Two opposed pistons for a 63 mm bore, on 8 bar air, turn an upright pinion inside this housing; their axis lies 43 mm above its base and their heads reach 61.9 mm either side of the pinion. Above the base, the pinion has a 35 mm guide and seal at its foot and an 18.05 mm bush from 76.3 to 84.3 mm; its stop cam, of 17.2 mm radius, turns from 66 to 75 mm against two M6 screws at 71 mm, 9.5 mm either side of it. The base fits an ISO 5211 F05 valve (35 mm spigot, four M6 on 50 mm), the top at 88 mm a bracket (M5, 80 × 30 mm), each end a cap (M6, 52 × 62 mm), and one side, 47 mm out and 26 mm up, a NAMUR valve (M5, 24 × 32 mm, ports 24 mm apart) feeding middle and ends; 5,000 yearly.

Everything that runs lengthwise fits one section, so the body is extruded in 6063-T6 and sawn to 124 mm, just enough to keep the piston heads inside. The section includes a 4 mm air gallery to both ends, which would otherwise be a deep drilling.

- **Outer wall:** 4.5 mm at the thinnest, where 8 bar gives 0.8 × 31.5 / 4.5 = 5.6 MPa. The air valve's side is thicker, so that its M5 holes, drilled 11.5 mm deep, end 4 mm short of the bore.
- **Pinion bore:** 35 mm from below up to 76.3 mm. It centres the valve, guides the pinion's foot and leaves the cam 0.3 mm all round. Above it come the 18 mm bush seat and a 16 mm hole, so the pinion goes in from below.
- **Airways:** a 3 mm hole in one port opens between the pistons, one in the other meets the gallery.

The bore is honed and hard anodised, because seals and guides slide on it.

The part in CadQuery (millimetres):

```python
"""Actuator body."""

from math import radians, sqrt, tan
import cadquery as cq

G18, G14 = 9.73, 13.16
THREADS = {3: (0.5, 2.5), 4: (0.7, 3.3), 5: (0.8, 4.2), 6: (1, 5), G18: (0.907, 8.8), G14: (1.337, 11.8), 20: (1.5, 18.5)}
RUN_OUT = 2.5
LEAD_IN = 0.6
GUIDED = 0.3
F05_CIRCLE = 50
F05_SPIGOT = 35


def corners(x, y):
    return [(x, y), (-x, y), (-x, -y), (x, -y)]


F05_HOLES = corners(F05_CIRCLE / sqrt(8), F05_CIRCLE / sqrt(8))
BODY_L, BODY_H, SIDE_Y, PAD_Y, BORE_D, BORE_Z = 124, 88, 36, 47, 63, 43
PROFILE = [(33, 0), (33, 24), (SIDE_Y, 30), (SIDE_Y, 56), (33, 62), (33, 72), (SIDE_Y, 76), (SIDE_Y, 80), (25, 82.5), (25, BODY_H),
           (-25, BODY_H), (-25, 82.5), (-SIDE_Y, 80), (-SIDE_Y, 52), (-PAD_Y, 49), (-PAD_Y, 3), (-33, 3), (-29, 0)]
PROFILE_R = 1.5
CAP_SCREWS = corners(26, 31)
CAP_THREAD = 15.5
GALLERY, GALLERY_D = (-29.5, -21), 4  # from the bore's axis
NAMUR_Z, NAMUR_X = 26, 12
NAMUR_HOLES, NAMUR_PORTS = corners(NAMUR_X, 16), [(-NAMUR_X, 0), (NAMUR_X, 0)]  # NAMUR pad
AIRWAYS, AIRWAY_D = [((-NAMUR_X, 2.5), 22), ((NAMUR_X, -2.7), 17)], 3  # to the middle chamber and the gallery
TOP_X, TOP_Y = 40, 15  # VDI/VDE 3845, 80 x 30
M5_DEPTH, M6_DEPTH, PORT_DEPTH = 9.5, 11, 9
STOP_X = 9.5
STOP_Z = 71
STOP_THREAD = 26
STOP_SEAL = (8.6, 1.25)
STOP_HOLES = [(STOP_X, 0), (-STOP_X, 0)]
CAM_Z = 66
CAM_T = 9
WASHER_T = 1
POCKET_Z, JOURNAL_D = CAM_Z + CAM_T + WASHER_T + GUIDED, 16
JOURNAL_SEAT, JOURNAL_L = 18, 8  # ISO 3547 bush, which takes the stop screw's side force
BASE_FACE, TOP_FACE = cq.Plane((0, 0, 0), (1, 0, 0), (0, 0, -1)), cq.Plane((0, 0, BODY_H), (1, 0, 0), (0, 0, 1))
PAD_FACE, STOP_SIDE = cq.Plane((0, -PAD_Y, NAMUR_Z), (1, 0, 0), (0, -1, 0)), cq.Plane((0, -SIDE_Y, STOP_Z), (1, 0, 0), (0, -1, 0))
END_FACES = [cq.Plane((s * BODY_L / 2, 0, BORE_Z), (0, s, 0), (s, 0, 0)) for s in (1, -1)]
CENTRE = [(0, 0)]


def bore(body, face, points, d, depth):
    return body.cut(cq.Workplane(face).pushPoints(points).circle(d / 2).extrude(-depth))


def tapped(body, face, points, d, depth):
    pitch, core = THREADS[d]
    body = bore(body, face, points, d, depth)
    return bore(body, face, points, core, depth + RUN_OUT * pitch)


def lead_in(body, d, origin, inward):
    r, depth = d / 2 + LEAD_IN, 2 * LEAD_IN
    cone = cq.Solid.makeCone(r, r - depth * tan(radians(30)), depth, cq.Vector(origin), cq.Vector(inward))
    return body.cut(cq.Workplane(obj=cone))


profile = (
    cq.Sketch()
    .polygon(PROFILE + PROFILE[:1])
    .vertices()
    .fillet(PROFILE_R)
    .reset()
    .push([(0, BORE_Z)])
    .circle(BORE_D / 2, mode="s")
    .reset()
    .push([(GALLERY[0], BORE_Z + GALLERY[1])])
    .circle(GALLERY_D / 2, mode="s")
    .reset()
)
body = cq.Workplane("YZ").placeSketch(profile).extrude(BODY_L / 2, both=True)

for end in END_FACES:
    body = lead_in(body, BORE_D, end.origin, end.zDir * -1)
    body = tapped(body, end, CAP_SCREWS, 6, CAP_THREAD)

# ISO 5211 F05; the pinion's lower bore is the centring recess
body = bore(body, BASE_FACE, CENTRE, F05_SPIGOT, POCKET_Z)
body = bore(body, BASE_FACE, CENTRE, JOURNAL_D, BODY_H)
body = bore(body, BASE_FACE, CENTRE, JOURNAL_SEAT, POCKET_Z + JOURNAL_L)
body = lead_in(body, F05_SPIGOT, (0, 0, 0), (0, 0, 1))
body = lead_in(body, JOURNAL_D, (0, 0, POCKET_Z + JOURNAL_L), (0, 0, 1))
body = tapped(body, BASE_FACE, F05_HOLES, 6, M6_DEPTH)

body = tapped(body, TOP_FACE, corners(TOP_X, TOP_Y), 5, M5_DEPTH)
body = tapped(body, PAD_FACE, NAMUR_HOLES, 5, M5_DEPTH)
body = tapped(body, PAD_FACE, NAMUR_PORTS, G18, PORT_DEPTH)

for (x, z), depth in AIRWAYS:
    airway = (
        cq.Workplane("XY", origin=(x, -PAD_Y, NAMUR_Z + z))
        .polyline([(0, 0), (AIRWAY_D / 2, 0), (AIRWAY_D / 2, depth), (0.05, depth + 0.55), (0, depth + 0.55)])
        .close()
        .revolve(360, (0, 0, 0), (0, 1, 0))
    )
    body = body.cut(airway)

body = bore(body, STOP_SIDE, STOP_HOLES, 6, STOP_THREAD)
body = bore(body, STOP_SIDE, STOP_HOLES, *STOP_SEAL)

result = body
```
